- This stub shaft closes the driven end of a conveyor roller, runs in a bearing and carries the drive pulley. Distances are outward from the roller tube's end.
- Tube: steel, about 50 mm outside, bored 44 mm for 20 mm inward.
- Bearing 6002 (15 × 32 × 9 mm): from 2 to 11 mm. Its inner ring measures 20.4 mm outside; its outer ring starts at 21 mm and stands still.
- Beyond it the shaft passes a 16 mm bore up to 42 mm and a 20 mm hole up to 52 mm.
- Pulley: 53 to 81 mm, bore 12 mm, key 4 × 4 × 16 mm. The toothed belt's middle is at 71 mm. A guard stands at 87 mm.
- Torque 7 N m at 37 rpm, two shifts. On the pulley's 31.8 mm pitch circle that is 440 N; with pre-tension the belt pulls about 1.5 × 440 = 660 N, always in one direction.
- The conveyor belt loads this bearing with 460 N.
- 60 a year.

The toothed belt pulls 64.5 mm outside the bearing's middle, and that overhang governs the shaft. It bends the 15 mm seat with 660 × 64.5 = 42.6 N m, or 129 N/mm², reversing at every turn. A sharp corner between seat and collar would start a crack just there, and a grinding wheel couldn't finish it. So that corner has a 0.3 mm radius, the most that the 6002's inner ring clears. The notch then counts about 1.8 times: 1.8 × 129 = 232 N/mm², against some 300 for C45 in reversed bending. C45 steel should bear that; its endurance is still to be tested.

Past the bearing I keep 14.6 mm up to the pulley, which still clears the 16 mm bore. Stepping down to 12 mm at the bearing would raise the stress there to about 230 N/mm², before any notch.

The hub is 44.04 mm in a 44 mm bore, a press fit that carries the torque without key or weld. The load's direction is fixed while the shaft turns, so the inner ring must be tight: the seat is 15.01 mm. A 19 mm collar, 2 mm long, locates that ring and touches nothing of the outer one.

The pulley seat is 11.98 mm, with a keyway 2.5 mm deep.

Hub and seats are turned in one chucking, so they run true to each other. Hub and bearing seat are then ground, the seat with a wheel whose edge is rounded to 0.3 mm, and the part is zinc plated with its fits masked.

The model, in FreeCAD:

```python
"""Drive journal."""

import FreeCAD as App
import Part
from FreeCAD import Vector

CELL = 40
HALF = CELL / 2
BELT_Y = -30
BETWEEN = 560  # inside the rails
SIDE_Y = BETWEEN / 2 + HALF  # middle of a rail, from the belt's middle
ROLLER_L = 556
ROLLER_SEAT = 44
HUB_L = 20
BEARING_BORE = 15
BEARING_W = 9
SEAT_FILLET = 0.3  # the most that the bearing's inner ring clears
DRIVE_SHAFT, KEY, KEY_L, KEY_DEEP = 12, 4, 16, 2.5  # DIN 6885
KEY_OUT = KEY_L / 2 + 2  # from the pulley's hub face
PULLEY_L = 28
MOTOR_Y, MOTOR_PLATE_T = BELT_Y + SIDE_Y + HALF, 10
PULLEY_Y = MOTOR_Y + MOTOR_PLATE_T + 1


def turned(profile):
    """Revolves (radius, z) about z."""
    points = [Vector(radius, 0, z) for radius, z in profile]
    face = Part.Face(Part.makePolygon(points + points[:1]))
    return face.revolve(Vector(0, 0, 0), Vector(0, 0, 1), 360)


SHOULDER = (BETWEEN - ROLLER_L) / 2  # from the tube's end to the bearing
HUB_R, SEAT_R = ROLLER_SEAT / 2 + 0.02, BEARING_BORE / 2 + 0.005  # press fit, k6
HUB = [(HUB_R - 0.5, -HUB_L), (HUB_R, 1.5 - HUB_L), (HUB_R, 0)]
JOURNAL = [(0, -HUB_L), *HUB, (9.5, 0), (9.5, SHOULDER), (SEAT_R, SHOULDER), (SEAT_R, SHOULDER + BEARING_W)]
PULLEY_OUT = PULLEY_Y - BELT_Y - ROLLER_L / 2


def keyway(z):
    x, w, h = DRIVE_SHAFT / 2 - KEY_DEEP, KEY / 2, (KEY_L - KEY) / 2
    a, b = Vector(x, -w, z - h), Vector(x, w, z - h)
    c, d = Vector(x, w, z + h), Vector(x, -w, z + h)
    wire = Part.Wire([
        Part.Arc(a, Vector(x, 0, z - h - w), b).toShape(),
        Part.LineSegment(b, c).toShape(),
        Part.Arc(c, Vector(x, 0, z + h + w), d).toShape(),
        Part.LineSegment(d, a).toShape(),
    ])
    return Part.Face(wire).extrude(Vector(DRIVE_SHAFT - x, 0, 0))


r, end = DRIVE_SHAFT / 2 - 0.01, PULLEY_OUT + PULLEY_L
journal = turned([*JOURNAL, (7.3, SHOULDER + BEARING_W + 1), (7.3, PULLEY_OUT), (r, PULLEY_OUT), (r, end - 0.5), (r - 0.5, end), (0, end)])
corner = Vector(SEAT_R, 0, SHOULDER)  # where the bearing's seat meets the collar
journal = journal.makeFillet(SEAT_FILLET, [edge for edge in journal.Edges if all((v.Point - corner).Length < 1e-6 for v in edge.Vertexes)])
journal = journal.cut(keyway(PULLEY_OUT + KEY_OUT))

result = journal
Part.show(result)
```
